For the planting tool on a robot arm we need the shaft between its holder and the steel tip that makes the hole.

Datum: the holder's end face. The holder has a 16 mm socket, 29 mm deep, with a 5 mm spring pin across it 12 mm above that face. The tip's own face lies 196 mm below the datum. Its spigot is 13.9 mm across and 20 mm long and points up, with a 5 mm cross pin 10 mm above the tip's face. Both pins run the same way. The tip is 25.4 mm across at its face and widens to 38 mm, which is the size of the hole; the shaft follows it in by about 40 mm.

The arm pushes with 700 N and twists with up to 37 N m. Keep it light, since it hangs at the arm's far end. The tip wears and is exchanged. Twenty a year, used in wet soil.

The tip does the cutting, so the shaft only has to carry push and twist and be light: 6061-T6. Drawn bar of 25.4 mm matches the tip's face and needs no turning on its outside. In the 38 mm hole it has 6.3 mm of air all round, so soil doesn't grip it.

The upper end is turned to 15.96 mm over 28 mm. The shoulder that this leaves bears on the holder: 700 N over 306 mm² is 2.3 MPa. So the pin carries no push, only the twist and the pull on the way out.

The twist is what counts at that pin. Its pressure on the stub peaks at 6 x 37,000 / (5 x 16²) = 173 MPa, below the alloy's yield of about 275. Shear beside the pin hole is about 63 MPa.

The lower end has a 14 mm socket, 22 mm deep, so the spigot never touches its floor and the tip seats on its face. Socket and pin holes are reamed, so a new tip fits without drilling.

CAD program (build123d, mm):

```python
"""Spike shaft. z runs down toward the tip; the holder's end face lies at z = 172 (yoke_end)."""

from functools import cache
from build123d import *

lead = 0.5  # chamfer on the upper end
bond = 0.04  # play of the upper end in the holder's socket
yoke_end = 172
spike_d = 25.4
spike_socket = (16, 28)
pin_d = 5
spike_pin_z = 160
tip_z = 368
tip_spigot = (14, 20)
X, Y, Z = Vector(1, 0, 0), Vector(0, 1, 0), Vector(0, 0, 1)
DOWN = (Align.CENTER, Align.CENTER, Align.MAX)
CUT = Mode.SUBTRACT


def spot(x, y, z, out=Z, along=None):
    """A place on a face: its z looks out of the face."""
    return Plane((x, y, z), x_dir=along or (X if abs(out.X) < 0.5 else Y - out * out.Y), z_dir=out).location


def turned(*profile, mode=Mode.ADD, at=Location()):
    """Revolves corners (diameter, z) about z; a third number chamfers that corner."""
    points = []
    for before, here, after in zip(profile[-1:] + profile[:-1], profile, profile[1:] + profile[:1]):
        a, b, c = (Vector(p[0] / 2, p[1]) for p in (before, here, after))
        points += [b + (p - b).normalized() * here[2] for p in (a, c)] if len(here) > 2 else [b]
    face = Face(Wire.make_polygon([(p.X, 0, p.Y) for p in points]))
    revolve(at * face, Axis.Z.located(at), mode=mode)


def holes(spots, d, depth):
    with Locations(*[s * Pos(0, 0, 1) for s in spots]):
        Cylinder(d / 2, depth + 1, align=DOWN, mode=CUT)


def drilled(spots, d, depth, *mouth):
    """Blind holes that end in the drill's point."""
    for s in spots:
        turned(*(mouth or [(0, 1), (d, 1)]), (d, -depth), (0, -depth - 0.3 * d), mode=CUT, at=s)


tip_pin_z = tip_z - tip_spigot[1] / 2


@cache
def make_spike_shaft():
    (d, length), (bore, depth) = spike_socket, tip_spigot
    with BuildPart() as part:
        turned((0, yoke_end - length), (d - bond, yoke_end - length, lead), (d - bond, yoke_end), (spike_d, yoke_end), (spike_d, tip_z), (0, tip_z))
        drilled([spot(0, 0, tip_z)], bore, depth + 2)
        holes([spot(0, d / 2, spike_pin_z, Y)], pin_d, d + 1)
        holes([spot(0, spike_d / 2, tip_pin_z, Y)], pin_d, spike_d + 1)
    return part.part


result = make_spike_shaft()
```
